- Carries a toy's head and turns it 18 degrees each way. 100,000 a year.
- Datum: the neck's axis, measured up from the front hip axis.
- Trunk, closing from both sides: bores of 11.2 mm in a 1.3 mm rib at 33.7 and in a wall from 38.7 to 40.7. Stop ribs 9.5 mm before and behind the axis, with edges 5.6 mm from the middle plane, must end the turn at 19 degrees.
- Drive: a fork 4.4 mm wide on the left leg's rocker, 17.4 up and 20.8 to the left, open at the top and ending at 19.5. It swings 20 degrees about the hip axis.
- Head: two shells close from front and back, their joint leaning 5.5 degrees from the axis. Each has two ribs, 7.4 mm left and right, about 5 mm above the head's underside at 41. They can be notched to suit.
- Two 1.1 mm wires run from the head into the trunk and need strain relief.
- Loads: 0.34 N m twist on the head; lifting by the head.

I make the post a hollow acetal moulding: it turns dry in plastic bores, and the wires pass through the middle, where they only twist.

The tube is 11 mm outside, with a bore of 7.1 to 7.6. Two flanges, 14 mm across, sit between the rib and the wall above it, so the head can be neither pulled out nor pushed in.

Two lugs between the flanges reach 11.5 mm, one forward and one back. At 19 degrees both meet a stop, so only a twist within the swing reaches the arm, with up to 340 / (20.8 × cos 18° × cos 20°) = 18 N at the swing's end. Each lug takes 340 / (2 × 11.4) = 15 N, about 10 MPa at its root.

On top is a wedge, 18.4 mm across and 16 from front to back. It crosses all four ribs and thins toward its ends, so the shells' notches slide over it as they close.

The arm ends in a 4 mm ball, because the fork swings about another axis than the neck. A thin post above the tube takes a cable tie for the wires.

The model, in build123d:

```python
"""Neck post. A tube along the neck's axis, from the hip axis; the ball on its arm lies in the left front rocker."""

import math
from build123d import *

NECK_SEAM = 41  # from the hip axis
SEAM_GAP = 0.3  # under the head
TRUNK_WALL = 2
RIB = 1.3
RIB_DRAFT = 0.6
PLAY = 0.2  # on the diameter of a running fit
NECK_TUBE_D, NECK_BORE, NECK_FOOT, NECK_RIB, NECK_FLANGE_D = 11, 7, 24.5, 33.7, 16
NECK_ARM_T = (2.2, 3.4)
TIE_POST = (2.2, 9)
TIE_POST_Y = 5
NECK_LUG = (11.5, 4)
NECK_KEY = (16, 18.4, 3.4, 1.6)
NECK_KEY_AT = 5.3
BALL_D, BALL_OUT, BALL_UP, FORK_REACH = 4, 20.8, 17.4, 19.5


def sin(angle):
    return math.sin(math.radians(angle))


def cos(angle):
    return math.cos(math.radians(angle))


def tan(angle):
    return math.tan(math.radians(angle))


def rod(d, z0, z1, at=(0, 0), draft=0):
    """A round along z, d across at z0, narrowing by draft toward z1."""
    plane, length = Plane((*at, z0), x_dir=(cos(37), sin(37), 0), z_dir=(0, 0, z1 - z0)), abs(z1 - z0)
    return Solid.make_cone(d / 2, d / 2 - length * tan(draft), length, plane) if draft else Solid.make_cylinder(d / 2, length, plane)


def block(xs, ys, zs):
    return Solid.make_box(*(abs(b - a) for a, b in (xs, ys, zs)), Plane((min(xs), min(ys), min(zs))))


def outline(corners, inset=0):
    """A flat polygon; a corner's third number is its radius. inset moves every side inward."""
    points = [Vector(*c[:2]) for c in corners]
    hand = math.copysign(1, sum(a.cross(b).Z for a, b in zip(points, points[1:] + points[:1])))
    runs = []
    for k, corner in enumerate(corners):
        come, go = (points[k] - points[k - 1]).normalized(), (points[(k + 1) % len(points)] - points[k]).normalized()
        tip = points[k] + Vector(0, 0, hand).cross(come + go) * (inset / (1 + come.dot(go)))
        radius = sum(corner[2:]) and corner[2] - inset * math.copysign(1, hand * come.cross(go).Z)
        half = come.get_angle(go) / 2
        runs.append([tip - come * radius * tan(half), tip + (go - come).normalized() * radius * (1 / cos(half) - 1), tip + go * radius * tan(half)] if radius > 0 else [tip])
    edges = []
    for run, following in zip(runs, runs[1:] + runs[:1]):
        edges += [Edge.make_three_point_arc(*run)] if len(run) > 1 else []
        edges.append(Edge.make_line(run[-1], following[0]))
    return Face(Wire(edges))


def prism(corners, z0, z1, draft=0, inset=0):
    """The polygon drawn from z0 to z1, narrowing by draft."""
    face = outline(corners, inset).moved(Pos(0, 0, z0))
    if not draft:
        return Solid.extrude(face, (0, 0, z1 - z0))
    return Solid.make_loft([face.outer_wire(), outline(corners, inset + abs(z1 - z0) * tan(draft)).outer_wire().moved(Pos(0, 0, z1))], ruled=True)


def turned(profile):
    """A polygon of (radius, z) revolved about z."""
    return Solid.revolve(Plane((0, 0, 0), x_dir=(cos(37), sin(37), 0), z_dir=(sin(37), -cos(37), 0)) * outline(profile), 360, Axis.Z)


NECK_TOP = NECK_SEAM + NECK_KEY_AT + NECK_KEY[2] / 2 + 0.5


def plan(xs, half, radius=0):
    return [(xs[0], -half, radius), (xs[1], -half, radius), (xs[1], half, radius), (xs[0], half, radius)]


def centred(at, size, radius=0):
    return [(at[0] + x, at[1] + y, r) for x, y, r in plan((-size[0] / 2, size[0] / 2), size[1] / 2, radius)]


def neck_key(grow=0):
    """The wedge on top of the neck post, about the neck's axis and from the seam."""
    length, width, middle, ends = NECK_KEY
    half = [(-length / 2, ends / 2), (0, middle / 2), (length / 2, ends / 2)]
    return Plane.XZ * prism([(x, NECK_KEY_AT + y) for x, y in half] + [(x, NECK_KEY_AT - y) for x, y in half[::-1]], -width / 2 - grow, width / 2 + grow, inset=-grow)


with BuildPart() as post:
    add(rod(NECK_TUBE_D, NECK_FOOT, NECK_TOP))
    low, high = NECK_RIB + RIB / 2 + PLAY, NECK_SEAM - SEAM_GAP - TRUNK_WALL - PLAY
    for z, way in (low, 1), (high, -1):  # one flange rests on the rib, one holds under the wall above it
        add(turned([(0, z), (NECK_FLANGE_D / 2 - 1, z + way * 0.1), (NECK_FLANGE_D / 2 - 1, z + way * 1.45), (0, z + way * 1.65)]))
    lug = centred((0, (low + high) / 2), (NECK_LUG[1], high - low - 0.6), 0.3)  # two of them meet the stops in the trunk when a hand twists the head
    add([Plane.YZ * prism(lug, way * NECK_BORE / 2, way * NECK_LUG[0], RIB_DRAFT) for way in (1, -1)])
    add(rod(TIE_POST[0], NECK_TOP - 1, NECK_TOP + TIE_POST[1], (0, TIE_POST_Y)))  # the eye wires are tied to it
    add(neck_key().moved(Pos(0, 0, NECK_SEAM)))
    arm = [(-4, NECK_FOOT), (-4, NECK_FOOT + 6), (-13, NECK_FOOT + 4, 6), (-BALL_OUT - 1, BALL_UP + 5, 3), (-BALL_OUT - 1, BALL_UP), (-BALL_OUT + 1.2, BALL_UP), (-BALL_OUT + 1.8, BALL_UP + 4, 2), (-13.5, NECK_FOOT, 3)]
    thin, thick = (Plane.YZ * prism(arm, -t / 2, t / 2) for t in NECK_ARM_T)
    add([thin, thick & block((-5, 5), (0, -30), (FORK_REACH + 1.5, NECK_SEAM))])
    with Locations((0, -BALL_OUT, BALL_UP)):
        Sphere(BALL_D / 2, rotation=(0, 90, 0))
    add(rod(NECK_BORE + 0.6, NECK_TOP, NECK_FOOT, draft=RIB_DRAFT), mode=Mode.SUBTRACT)
    add(Plane.YZ * prism(centred((0, NECK_FOOT), (5, 11), 1.5), 0, 8, -2), mode=Mode.SUBTRACT)  # the eye wires leave here

result = post.part
```
